The core carries one row of magnets on a servo motor's shaft and closes their magnetic circuit.

- Magnets: eight, 53.9 mm long, inner radius 28 mm, each spanning 41.5 degrees, 1.4 mm thick at the edges. They are glued on and need even spacing.
- Shaft: seat 38 s6. Two cores meet end to end, 108 mm together, over a collar 40 mm across and 2 mm long that stops them both.
- The rows must stand 7.5 degrees apart, set during pressing.
- Torque up to 32 N m for the pair, carried without a key; 6,000 rpm.
- Low inertia matters.
- Two a motor, 12,000 a year.

A nearly steady magnetic field passes through this iron, so it need not be laminated like a stator. A pressed and sintered ring gives the outline without cutting, and boring then makes the fit.

The outside is 56 mm, to suit the magnets. Eight ribs, 1.5 mm wide and 0.8 mm high, space them; being lower than the 1.4 mm magnet edges, they do not touch what is wrapped outside. The same ribs locate the core in the press, which sets the 7.5 degrees. One part serves both ends, turned round.

The bore is 38 H7. At the loosest fit, 0.018 mm, the pressure is about 18 MPa, and one core holds roughly 240 N m at a friction of 0.12, so no key is needed. At the inner end a recess 41 mm across and 1 mm deep takes half the collar, so the two cores meet. The 9 mm wall is the magnets' return path.

The model, in CadQuery:

```python
"""Rotor core."""

import cadquery as cq

SHEET_T = 0.5
SHEETS = 216
STACK = SHEETS * SHEET_T
COLLAR_D = 40
COLLAR_L = 2
CORE_SEAT_D = 38
POLES = 8
CORE_D = 56
CORE_RIB_W = 1.5
CORE_RIB_H = 0.8
ROW_L = STACK / 2

CORE_RECESS_R, CORE_SHOULDER = COLLAR_D / 2 + 0.5, ROW_L - COLLAR_L / 2  # each core takes in half of the collar
CORE_BORE = [(CORE_RECESS_R, ROW_L), (CORE_RECESS_R, CORE_SHOULDER), (CORE_SEAT_D / 2 + 0.3, CORE_SHOULDER), (CORE_SEAT_D / 2, CORE_SHOULDER - 1), (CORE_SEAT_D / 2, 0)]

# The ribs part the magnets, and clock the core in the nest of the press.
ribs = (
    cq.Workplane("XY")
    .polarArray(CORE_D / 2, 180 / POLES, 360, POLES)
    .rect(2 * CORE_RIB_H, CORE_RIB_W)
    .extrude(ROW_L)
)

bore = (
    cq.Workplane("XZ")
    .polyline([(0, ROW_L), *CORE_BORE, (0, 0)])
    .close()
    .revolve(360, (0, 0), (0, 1))
)

core = cq.Workplane("XY").circle(CORE_D / 2).extrude(ROW_L).union(ribs).cut(bore)

result = core
```
